- Front plate of a miniature camera's hood, and its optical stop.
- Lens behind it: 1.5 mm across, focal length 1 mm, with its foremost point 0.05 mm behind this plate's rear face. The stop should lie between f/3 and f/4.
- Light enters at up to 35° from the axis.
- The hood is 2.3 mm square outside, with walls 0.1 mm thick. In the middle of each side a wall tab, 1.3 mm wide, stands 0.1 mm forward of the plate's rear face.
- The plate must centre itself on those tabs and end flush with the walls.
- It can be pressed on the ground when the host insect rolls over, with 18 mN.
- Number needed: ten a year.

A 1 mm focal length and a hole of 0.3 mm give f/3.3, inside the range.

The sheet must be thin, because a deep hole shades slanting light. At 35°, 0.1 mm of thickness hides 0.1 x tan 35° = 0.07 mm of the 0.3 mm opening; a 0.3 mm sheet would hide 0.21 mm. So the plate is 0.1 mm thick: 0.08 mm of phenolic laminate, and 0.01 mm of matt black paint on each face.

The paint is there because plain laminate this thin is translucent, and a bare plate would fail as a stop. It covers (1.5² - 0.3²) / 0.3² = 24 times as much of the lens as the hole leaves open, so a sheet that passes 4% of the light lets in about as much stray light as the hole lets in for the image. The sheet is sprayed on both faces before it is cut, so that no paint gets into the hole; held against a lamp, the finished plate should show light only at the hole.

It is 2.3 mm square, flush with the hood. Each side has a notch 0.1 mm deep and 1.4 mm long for the wall's tab, with 0.05 mm of room at each end. The tabs finish level with the front face. Four solid corners remain, and they rest on the ends of the walls, which take the 18 mN. Hole and notches are cut by laser in one pass, so the stop's centring depends only on the tabs' play.

The model, in build123d:

```python
"""Aperture plate."""

from build123d import *

SHEET = 0.1  # 0.08 of laminate, and 0.01 of matt black paint on each face
PLAY = 0.1
OPTIC = 2.3
APERTURE = 0.3
HOOD_TAB = 1.3
HOLDER_TAB = 0.8
thickness = SHEET
bore = APERTURE
side = OPTIC
notched = True
tabbed = False

with BuildPart() as plate:
    with BuildSketch():
        Rectangle(side, side)
        if bore:
            Circle(bore / 2, mode=Mode.SUBTRACT)
        with PolarLocations((OPTIC - SHEET) / 2, 4):
            if notched:
                Rectangle(SHEET, HOOD_TAB + PLAY, mode=Mode.SUBTRACT)
            if tabbed:
                Rectangle(SHEET, HOLDER_TAB)
    extrude(amount=thickness)

result = plate.part
```
